- Stops a robot's wrist softly at both ends of its swing, after a slow overrun or a released brake.
- It stands on a flat steel plate with two M3 threads at (0, ±9); x points along the swing.
- The wrist's axis lies 65 mm above the plate, along y.
- Wrist housing: 48 mm radius about that axis; it turns past the middle and must not rub.
- Wrist nose: a 73 mm barrel square to the axis, reaching 67.5 mm from it. It must stay free up to ±120° from upright and land within 2° more.
- Room on the plate: x ±34, y ±31. From x = ±34 outward its ends are notched, 28 mm wide, for the barrel's rim, which dips 1.1 mm below the plate's top at 121.5°.
- The drive can press with 43 N m.
- Grease and dust; 1,000 a year.

One saddle serves both ends of the swing, because the nose comes down on either side of the same middle. It is pressed in NBR, which stands grease, at 90 Shore A.

The flanks follow the line in which the nose's underside lies at 121.5°, so the barrel lands along a length of rubber and not on an edge. They slope at 31.5°, from 15.5 mm at the crest to 2.6 at the ends. The crest clears the turning housing by 65 - 48 - 15.5 = 1.5 mm. The foot is 64 x 32 mm.

The force acts about 50 mm from the axis: 43 / 0.0505 = 850 N. How far the rubber yields under it is to be tested. It must be less than 0.9 mm there: 1.05° past the landing the barrel strikes the steel edge of the plate's notch, and 50.5 x tan 1.05° = 0.9 mm.

Two screws sit in deep wells with 4 mm of rubber under their heads, out of the nose's reach. Sides and wells have 1 to 2° of draft, so the part leaves a two-plate mould that parts at its foot.

The part in FreeCAD (millimetres):

```python
"""J5 buffer."""

import math
import FreeCAD as App
import Part
from FreeCAD import Vector


def sin(angle):
    return math.sin(math.radians(angle))


def cos(angle):
    return math.cos(math.radians(angle))


def tan(angle):
    return math.tan(math.radians(angle))


def polar(radius, angle, centre=(0, 0)):
    return (centre[0] + radius * cos(angle), centre[1] + radius * sin(angle))


def both(*points):
    """The points and their mirror images across the first axis."""
    return tuple((a, way * b) for a, b in points for way in (1, -1))


FOREARM = 430
RANGE = {"J1": (-170, 170), "J2": (-100, 135), "J3": (-136, 153), "J4": (-270, 270), "J5": (-120, 120), "J6": (-360, 360)}  # swing of the robot's axes in degrees; J5 is this wrist's
CLEAR = {3: 3.4, 4: 4.5, 5: 5.5, 6: 6.6, 8: 9, 10: 12}
BRIDGE = 363
BRIDGE_PLATE = (86, 62, 2)
J5_STOP, J5_BUFFER, J5_BUFFER_SCREWS = RANGE["J5"][1] + 1.5, (64, 32, 15.5), both((0, 9))  # the nose lands on a flank of this saddle
SLEEVE_D = 73


def outline(level, size, radius):
    """A closed wire round a centred rectangle with rounded corners."""
    a, b = size[0] / 2 - radius, size[1] / 2 - radius
    arcs = []
    for k, centre in enumerate(((a, b), (-a, b), (-a, -b), (a, -b))):
        arcs.append([Vector(*polar(radius, 90 * k + turn, centre), level) for turn in (0, 45, 90)])
    edges = []
    for k, (first, middle, last) in enumerate(arcs):
        edges.append(Part.LineSegment(arcs[k - 1][2], first).toShape())
        edges.append(Part.Arc(first, middle, last).toShape())
    return Part.Wire(edges)


def prism(start, end, size, radius, draft):
    """An outline carried from one level to another, narrowing by its draft."""
    by = abs(end - start) * tan(draft)
    narrowed = (size[0] - 2 * by, size[1] - 2 * by)
    return Part.makeLoft([outline(start, size, radius), outline(end, narrowed, radius - by)], True, True)


def rod(start, end, d, at=(0, 0), draft=0):
    """A round boss or core from one level to another, narrowing by its draft."""
    long = abs(end - start)
    return Part.makeCone(d / 2, d / 2 - long * tan(draft), long, Vector(*at, start), Vector(0, 0, math.copysign(1, end - start)))


def nose_flank(x):
    """The height above the bridge plate at which the wrist's nose meets its buffer."""
    return FOREARM - BRIDGE - BRIDGE_PLATE[2] - (SLEEVE_D / 2 - x * cos(J5_STOP)) / sin(J5_STOP)


J5_BUFFER_SEAT = 4  # rubber under the screws' heads

long, wide, high = J5_BUFFER
crest = (high - nose_flank(0)) / (nose_flank(1) - nose_flank(0))
half = ((long / 2, 0), (long / 2, nose_flank(long / 2)), (crest, high))
profile = [Vector(x, -wide / 2, z) for x, z in (*half, *((-x, z) for x, z in reversed(half)))]
saddle = Part.Face(Part.makePolygon(profile + profile[:1])).extrude(Vector(0, wide, 0))
saddle = saddle.common(prism(0, high, (long, wide), 2, 2))
for p in J5_BUFFER_SCREWS:
    saddle = saddle.cut(rod(high + 1, J5_BUFFER_SEAT, 8, p, 2))
    saddle = saddle.cut(rod(high, -1, CLEAR[3] + 0.4, p, 1))

result = saddle.removeSplitter()
Part.show(result)
```
